- Inside a gumball vending machine, this part leads each 25.4 mm ball from the hopper to an open chute, and keeps falling quarters (24.26 mm, 5.7 g) out of that chute. They must slide off into the tray around it.
- Datum: the machine's centre line, y negative to the front, heights from the counter.
- Hopper outlet: 31 mm hole centred at y = -27, underside at 168.
- Chute rim: height 74.5, 45.7 mm wide inside and 50.7 outside. Its rear wall lies from y = -10 to -7.5; it runs forward to the body's front wall, whose inner face is at y = -77.9 there and leans inward 2 degrees.
- Coin mechanism: between heights 115 and 160, stay behind y = -46.
- Lifts out by hand once the hopper is off and the coin mechanism, which hangs over the front of the chute, has been slid up out of the body. Touches food.
- 20,000 a year.

The part carries almost no load, touches food and has a tube, a roof and a skirt in one, so I mould it in polypropylene with walls of about 2 mm.

The roof slopes 25 degrees to both sides. Its tangent, 0.47, is above the friction I expect of a coin on this plastic, about 0.3.

The tube is 31.8 mm inside at the top, wider than the outlet above, so the ball meets no step. It opens to 35 mm at the foot. That is 1 degree of draft, and it also means that a ball can't wedge on its way down.

The roof's edges sit on the chute's rim. A skirt hangs 6 mm down outside the chute at the sides and rear, and two tabs reach 4 mm down inside its rear wall. The tube ends 0.8 mm below the hopper, so the guard can't climb off its tabs and needs no screws.

CAD program (FreeCAD, mm):

```python
"""Coin guard."""

import FreeCAD as App
import Part
from FreeCAD import Vector
from math import radians, tan

FOOT = 167
WALL = 2.5
SILL = 74.5
CHUTE_W = 34
CHUTE_FLARE = 6
CHUTE_BACK = -10
CUP_Z = 19
GUARD_WALL, GUARD_PITCH, GUARD_FRONT, GUARD_FOOT, GUARD_TOP, GUARD_TAB = 1.8, 25, -77.5, 68.5, 167.2, 15
POCKET_AT = 27
TUBE = 35
UP = Vector(0, 0, 1)


def slope(angle):
    return tan(radians(angle))


def chute_half(z):
    return CHUTE_W / 2 + (z - CUP_Z) * slope(CHUTE_FLARE)


def block(w, d, r, z, to, draft, at=(0, 0)):
    inset = (to - z) * slope(draft)

    def flanks(half):
        return [(-half, z), (half, z), (half - inset, to), (inset - half, to)]

    # two drafted slabs crossing each other, with a quarter cone in each corner
    x, y = w / 2 - r, d / 2 - r
    parts = [across(flanks(d / 2), x).rotated(Vector(0, 0, 0), UP, 90)]
    for cx, cy, turn in ((x, y, 0), (-x, y, 90), (-x, -y, 180), (x, -y, 270)):
        centre = Vector(cx, cy, z)
        parts.append(Part.makeCone(r, r - inset, to - z, centre, UP, 90).rotated(centre, UP, turn))
    solid = across(flanks(w / 2), y).multiFuse(parts).removeSplitter()
    return solid.translated(Vector(at[0], at[1], 0))


def boss(d, z, to, draft, at=(0, 0)):
    return Part.makeCone(d / 2, d / 2 - (to - z) * slope(draft), to - z, Vector(at[0], at[1], z))


def across(corners, half):
    points = [Vector(x, -half, z) for x, z in corners]
    return Part.Face(Part.makePolygon(points + points[:1])).extrude(Vector(0, 2 * half, 0))


def gable(half, eaves):
    return [(-half, eaves), (half, eaves), (0, eaves + half * slope(GUARD_PITCH))]


def guard_room():
    half, front, rear = chute_half(SILL) + WALL + 0.6, GUARD_FRONT + GUARD_WALL + 0.3, CHUTE_BACK + WALL + 0.6
    room = (
        block(2 * half, rear - 0.5 - front, 1, SILL, SILL + 15, 1, (0, (front + rear - 0.5) / 2))
        .common(across(gable(half - 2, SILL), FOOT))
        .fuse(block(2 * half, FOOT / 2, 0.5, GUARD_FOOT, SILL, 1, (0, rear - FOOT / 4)))
        .fuse(boss(TUBE, SILL, GUARD_TOP, 1, (0, -POCKET_AT)))
        .removeSplitter()
    )
    # tabs inside the chute's rear wall, narrowing towards their lower ends
    inset = 12 * slope(0.6)
    for x in (-GUARD_TAB, GUARD_TAB):
        room = room.cut(
            block(
                6 - 2 * inset, GUARD_WALL - 2 * inset, 0.5 - inset,
                SILL - 4, SILL + 8, -0.6, (x, CHUTE_BACK - 1.3),
            )
        )
    return room


half, rear = chute_half(SILL) + WALL + 0.8 + GUARD_WALL, CHUTE_BACK + WALL + 0.8 + GUARD_WALL
guard = (
    block(2 * half, rear - GUARD_FRONT, 2, GUARD_FOOT, SILL + 20, 1, (0, (GUARD_FRONT + rear) / 2))
    .common(across(gable(half + 15, GUARD_FOOT - 0.5), FOOT))
    .fuse(boss(TUBE + 2 * GUARD_WALL, SILL + 1, GUARD_TOP, 1, (0, -POCKET_AT)))
    .cut(guard_room())
    .removeSplitter()
)

result = guard
Part.show(result)
```
